Closing the encoder chamber of a servo motor against splashes is this part's job. All positions are from the rear shield's face and the shaft axis. The encoder is 37.2 mm across, stands 28.1 mm high with its screw heads, and has a foot of 51 x 12 lying along x. The shield's face is 59.6 mm across, with its corners cut back to 19.8 mm from the centre lines. It offers M3 threads at (-25.5, 16) and 2.1 mm locating holes, 1.8 deep, at (-24.9, 9.8), the first repeated every 90° and the second once, 90° on. A 1.5 mm rubber sheet between the two wants 20% squeeze. On top sits a cable outlet with a 23 x 15 foot, centred at 23 mm behind the shield and x = -8.3, on two M2 screws 7.6 mm to each side and 3.5 mm fore and aft on a diagonal. A connector of 16 x 6.8 x 4.1 mm must pass in beneath it. A 4 mm hex key must pass along the motor at ±24.75 mm both ways. Up to 50 mm of length is free; 30,000 are made yearly.

A closed shell with screw columns, steps and a thick pad is a natural die casting. In A380, with 2° of draft, it needs only the outlet's holes drilled and tapped.

The shell is 62 mm across and 32.8 mm long, with 2.5 mm walls. Its corners are cut back to 21 mm from the centre lines so that the hex key gets by.

Screw columns fill one side of each arm, and the encoder's foot passes between them. The screws' heads lie in steps 3.5 mm deep at the end face, and their holes are cored.

Four stops, 1.2 mm high, land on the shield and fix the rubber's squeeze at 20%, however hard the screws are turned. Two of them carry pegs for the locating holes.

Under the outlet the wall grows to 5.5 mm. Its M2 threads are 3.8 mm deep and stay blind, so they can't leak. A 10 mm hole passes the connector lengthwise, since its end measures 8 mm corner to corner.

The part in CadQuery (millimetres):

```python
"""Encoder cover. Its rim is at z = 0, 1.2 mm behind the rear shield's face; z runs to the rear along the shaft axis, and y is up.

ENCODER_BLOCK_X and ENCODER_BLOCK_Y are in the motor's coordinates: their x runs the other way, and their y starts at the
motor's front mounting face, 103 mm ahead of the rear shield's face.
"""

import cadquery as cq
from math import atan2, cos, degrees, hypot, radians, sin, tan

CAST_R = 0.6
ROOT_R = 4.5
REAR_Y = 98
REAR_T = 5
BACK_Y = REAR_Y + REAR_T
CORNER_X, CORNER_Y = 25.5, 16  # the cover screws stand at (-CORNER_X, CORNER_Y) and every 90 degrees on
CAST_PEG_D = 1.9
CAST_PEG_L = 1.5
M3_CLEAR = 3.4
GASKET_GAP = 1.2
COVER_Y, COVER_END_Y = BACK_Y + GASKET_GAP, 137
COVER_L = COVER_END_Y - COVER_Y
COVER_HALF, COVER_ARM, COVER_DRAFT, COVER_EDGE_R, COVER_END_R, COVER_LIP = 31, 21, 2, 2, 1, 0.6
COVER_WALL, COLUMN_CORNER, SEAT_WALL, SEAT_THREAD, SEAT_DRILL = 2.5, (21.5, 8.2), 5.5, 3.8, 4.4
COVER_STOP, COVER_STOP_AT = (4.6, 2.4), (-24.9, 9.8)
NICHE_DEPTH = 3.5
NICHE_X = 21.8
NICHE_Y = 11
NICHE_R = 3
BLOCK_W = 23
BLOCK_L = 15
BLOCK_H = 12.5
ENCODER_BLOCK_X = 8.3
ENCODER_BLOCK_Y = 126
ENCODER_SCREWS = [(-7.6, -3.5), (7.6, 3.5)]
ENCODER_DROP_AT = (0, 1)
ENCODER_DROP_D = 10


def slope(length, angle):
    return length * tan(radians(angle))


def turned(point, angle):
    x, y = point
    return x * cos(radians(angle)) - y * sin(radians(angle)), x * sin(radians(angle)) + y * cos(radians(angle))


def pattern(point, count):
    """The point, repeated evenly round the axis."""
    return [turned(point, 360 * k / count) for k in range(count)]


COVER_HOLES = pattern((-CORNER_X, CORNER_Y), 4)
COVER_PEGS = pattern(COVER_STOP_AT, 4)[:2]


def quarter_turns(body):
    """The body, repeated every 90 degrees round the axis."""
    return [body.rotate((0, 0, 0), (0, 0, 1), 90 * k) for k in range(4)]


def revolved(corners):
    """Half a section through the axis, as (radius, z), revolved."""
    return cq.Workplane("XZ").polyline(corners).close().revolve(360, (0, 0), (0, 1))


def tapped_hole(thread, pitch, thread_depth, drill_depth):
    """A blind tapped hole with its drill point; the mouth is at the origin, and it runs to -z."""
    core = (thread - pitch) / 2
    return revolved([(0, 1), (thread / 2, 1), (thread / 2, -thread_depth), (core, -thread_depth), (core, -drill_depth), (0, -drill_depth - slope(core, 20))])


def cast_peg():
    """It hangs from z = 0, and its tip leads it in."""
    r = CAST_PEG_D / 2
    return revolved([(0, 0), (r, 0), (r - 0.05, 0.3 - CAST_PEG_L), (r - 0.35, -CAST_PEG_L), (0, -CAST_PEG_L)])


def cover_top():
    """The encoder outlet's seat, in the cover's own coordinates."""
    along, lean = ENCODER_BLOCK_Y - COVER_Y, radians(COVER_DRAFT)
    return cq.Plane(
        origin=(-ENCODER_BLOCK_X, COVER_HALF - along * sin(lean), along * cos(lean)),
        xDir=(-1, 0, 0),
        normal=(0, cos(lean), sin(lean)),
    )


def niche(z, grow=0):
    """The step for a cover screw's head, open to the side and to the cut-back corner."""
    x, y, r = -NICHE_X + grow, NICHE_Y - grow, NICHE_R + grow
    return (
        cq.Workplane("XY", origin=(0, 0, z))
        .moveTo(-1.2 * COVER_HALF, y)
        .lineTo(x - r, y)
        .tangentArcPoint((r, r))
        .lineTo(x, COVER_HALF)
        .lineTo(-1.2 * COVER_HALF, COVER_HALF)
        .close()
        .extrude(NICHE_DEPTH + 1, taper=-5)
    )


NICHE_Z = COVER_L - NICHE_DEPTH


def cover_room():
    """The encoder's chamber, less the screw columns and the pad under the outlet."""
    half, arm = COVER_HALF - COVER_WALL, COVER_ARM - COVER_WALL
    column_x, column_y = COLUMN_CORNER
    height = COVER_L - COVER_WALL

    # a tilted square runs along the columns' inner faces, and a pocket reaches into each arm
    tilt = atan2(column_x - arm, arm - column_y)
    side = 2 * arm * (cos(tilt) + sin(tilt))
    room = cq.Workplane("XY").rect(side, side).extrude(height, taper=COVER_DRAFT).rotate((0, 0, 0), (0, 0, 1), -degrees(tilt))
    pocket = (
        cq.Workplane("XY")
        .center((half - arm / 2) / 2, (arm - column_y) / 2)
        .rect(half + arm / 2, arm + column_y)
        .extrude(height, taper=COVER_DRAFT)
    )
    for tool in quarter_turns(pocket):
        room = room.union(tool)

    room = room.edges("not #Z").fillet(COVER_EDGE_R)
    room = room.faces(">Z").edges().fillet(2 * CAST_R)
    for tool in quarter_turns(niche(NICHE_Z - COVER_WALL, COVER_WALL - 1)):
        room = room.cut(tool)
    pad = (
        cq.Workplane(cover_top())
        .workplane(offset=-SEAT_WALL)
        .center(0, BLOCK_L / 2)
        .box(BLOCK_W + BLOCK_L, 2 * BLOCK_L, BLOCK_H, centered=(True, True, False))
    )
    return room.cut(pad)


def cover_screw_pins():
    """The cored holes for the cover screws."""
    return (
        cq.Workplane("XY")
        .pushPoints(COVER_HOLES)
        .circle(M3_CLEAR / 2 + slope(NICHE_Z, 1.8))
        .extrude(NICHE_Z, taper=1.8)
    )


def encoder_cover_casting():
    cover = (
        cq.Workplane("XY")
        .rect(2 * COVER_HALF, 2 * COVER_ARM)
        .extrude(COVER_L, taper=COVER_DRAFT)
        .union(cq.Workplane("XY").rect(2 * COVER_ARM, 2 * COVER_HALF).extrude(COVER_L, taper=COVER_DRAFT))
    )
    # the roots of the arms stand nearer the axis than their outer edges
    reach = 1.5 * COVER_ARM
    cover = cover.edges("not #Z").filter(lambda e: hypot(e.Center().x, e.Center().y) > reach).fillet(COVER_EDGE_R)
    cover = cover.edges("not #Z").filter(lambda e: hypot(e.Center().x, e.Center().y) < reach).fillet(ROOT_R)
    cover = cover.faces(">Z").edges().fillet(COVER_END_R)
    cover = cover.faces("<Z").edges().chamfer(COVER_LIP)
    for tool in quarter_turns(niche(NICHE_Z)):
        cover = cover.cut(tool)
    cover = cover.cut(cover_room()).cut(cover_screw_pins())

    # a stop beside each screw locates the gasket and lands on the rear shield; two carry pegs
    stop = (
        cq.Workplane("XY")
        .placeSketch(cq.Sketch().rect(*COVER_STOP).vertices().fillet(CAST_R))
        .extrude(-GASKET_GAP, taper=5)
        .translate((*COVER_STOP_AT, 0))
    )
    for tool in quarter_turns(stop):
        cover = cover.union(tool)
    for x, y in COVER_PEGS:
        cover = cover.union(cast_peg().translate((x, y, -GASKET_GAP)))
    return cover


seat = cover_top()
cover = encoder_cover_casting().cut(
    cq.Workplane(seat).center(*ENCODER_DROP_AT).circle(ENCODER_DROP_D / 2).extrude(-(SEAT_WALL + 1))
)
screw_hole = tapped_hole(2, 0.4, SEAT_THREAD, SEAT_DRILL).val()
for x, y in ENCODER_SCREWS:
    cover = cover.cut(cq.Workplane(obj=screw_hole.moved(cq.Location(seat) * cq.Location((x, y, 0)))))

result = cover
```
